Needed: the piece between a robot's tool flange and an electric gripper whose screw pattern doesn't match. Datum: the flange's face, z toward the gripper.

- Flange (ISO 9409-1-31.5-4-M5): recess 20 H7, 5 mm deep; four M5 threads on a 31.5 mm circle at 45°, 9 mm deep; a 5 mm dowel at 15.75 mm on x.
- Gripper: 62 mm square, with a 16 mm spigot 2.5 mm long; four M4 screws on a 52 mm circle at 45°, coming from the gripper's side and reaching 10 mm past its face.
- Bending moment up to 30 N m.
- Every millimetre of height costs payload: 18 mm at most. Diameter up to 70 mm.
- Sprayed with water.
- 1,200 a year.

Both screw circles lie at the same angle, and the gripper covers the inner one whole, so the flange's screws have to vanish under it. Their heads sink into 10 mm counterbores 6 mm deep. Below them 8 mm of metal remains, and M5 × 16 screws still get 8 mm of thread in the flange. That makes the disc 14 mm thick, which also takes the gripper's screws with 4 mm to spare. Between counterbore and M4 thread 3.25 mm is left.

A 20 mm spigot, 4 mm long, centres the disc in the flange, a reamed 5 mm hole clocks it, and a 16 mm recess 3 mm deep centres the gripper. At 30 N m the gripper's screws, 36.8 mm apart, pull 30 / (2 × 0.0368) = 410 N each, little for M4 in 6061.

The outside is 64 mm and leaves 4 mm beyond those threads. The disc is turned in two chuckings, drilled on the mill, and anodised against the spray.

The part in build123d (millimetres):

```python
"""Adapter."""

import math
from collections import namedtuple
from build123d import *

Holes = namedtuple("Holes", "at spots kind d depth through", defaults=[False])


def polar(r, angle):
    return r * math.cos(math.radians(angle)), r * math.sin(math.radians(angle))


def circle_of(pcd, count, start=0):
    return [polar(pcd / 2, start + 360 * k / count) for k in range(count)]


def level(z, way=1):
    """The plane at height z that looks up (1) or down (-1)."""
    return Plane((0, 0, z), x_dir=(1, 0, 0), z_dir=(0, 0, way))


PITCH = {2.5: 0.45, 3: 0.5, 4: 0.7, 5: 0.8, 6: 1, 8: 1.25, 12: 1.75}
TAP_DRILL = {2.5: 2.05, 3: 2.5, 4: 3.3, 5: 4.2, 6: 5, 8: 6.8, 12: 10.2}
CLEAR = {3: 3.4, 4: 4.5, 5: 5.5, 6: 6.6, 8: 9, 12: 13.5}
SLIP = 0.02
FLANGE_T = 9
FLANGE_BORE = 20
FLANGE_PCD = 31.5
FLANGE_HOLES = [Holes(level(0), circle_of(FLANGE_PCD, 4, 45), "tap", 5, FLANGE_T, True), Holes(level(0), [(FLANGE_PCD / 2, 0)], "ream", 5, FLANGE_T, True)]
ADAPTER_D, ADAPTER_T, ADAPTER_SEAT, GRIPPER_SPOTS = 64, 14, 8, circle_of(52, 4, 45)


def rounded(corners):
    """A polygon through (x, y) or (x, y, corner radius)."""
    points = [Vector(c[0], c[1]) for c in corners]
    with BuildSketch() as sketch:
        turning = sum(a.cross(b).Z for a, b in zip(points, points[1:] + points[:1]))
        Polygon(*(points if turning > 0 else points[::-1]), align=None)
        for point, corner in zip(points, corners):
            if len(corner) > 2 and corner[2]:
                fillet(sketch.vertices().sort_by_distance(point)[0], corner[2])
    return sketch.sketch


def spin(profile, at=Plane.XY, mode=Mode.ADD):
    """Revolves corners (radius, height) about a plane's normal."""
    revolve(at * (Plane.XZ * rounded(profile)), Axis(at.origin, at.z_dir), mode=mode)


def pilot_of(holes):
    """Diameter and full depth of the drill that goes before a tap, reamer or countersink."""
    d, more = {"tap": lambda: (TAP_DRILL[holes.d], 2.5 * PITCH[holes.d]), "ream": lambda: (round(holes.d - 0.2, 1), 1),
               "sink": lambda: (CLEAR[holes.d], 0)}.get(holes.kind, lambda: (holes.d, 0))()
    return d, holes.depth + (0 if holes.through else more)


def drill(*groups):
    """Cuts groups of holes; blind ones end in the drill's point, counterbores flat."""
    for holes in groups:
        (d, depth), r = pilot_of(holes), holes.d / 2
        if holes.kind == "sink":
            wall = [(2.24 * r, 0), (d / 2, d / 2 - 2.24 * r), (d / 2, -depth)]
        else:
            wall = [(r, 0), (r, -holes.depth)] + [(d / 2, -holes.depth), (d / 2, -depth)] * (depth > holes.depth)
        point = 0 if holes.through or holes.kind == "flat" else 0.3 * d
        with BuildPart(mode=Mode.PRIVATE) as tool:
            spin([(0, 0), *wall, (0, -depth - point)])
        add([place * tool.part for place in seats(holes)], mode=Mode.SUBTRACT)


def seats(holes, lift=0):
    """A place over each hole of a group."""
    return [holes.at.location * Pos(x, y, lift) for x, y in holes.spots]


ADAPTER_HOLES = [Holes(level(ADAPTER_T), FLANGE_HOLES[0].spots, "flat", 10, ADAPTER_T - ADAPTER_SEAT), Holes(level(ADAPTER_SEAT), FLANGE_HOLES[0].spots, "drill", CLEAR[5], ADAPTER_SEAT, True),
                 Holes(level(ADAPTER_T), GRIPPER_SPOTS, "tap", 4, ADAPTER_T, True), Holes(level(ADAPTER_T), FLANGE_HOLES[1].spots, "ream", 5, ADAPTER_T, True)]
ADAPTER_OUTSIDE = [(FLANGE_BORE / 2 - 0.5, -4), ((FLANGE_BORE - SLIP) / 2, -3.5), ((FLANGE_BORE - SLIP) / 2, 0), (ADAPTER_D / 2 - 0.8, 0), (ADAPTER_D / 2, 0.8), (ADAPTER_D / 2, ADAPTER_T)]
ADAPTER_RECESS = [(8.4, ADAPTER_T), (8, ADAPTER_T - 0.4), (8, ADAPTER_T - 3)]

with BuildPart() as adapter:
    spin([(0, -4), *ADAPTER_OUTSIDE, *ADAPTER_RECESS, (0, ADAPTER_RECESS[-1][1])])
    drill(*ADAPTER_HOLES)

result = adapter.part
```
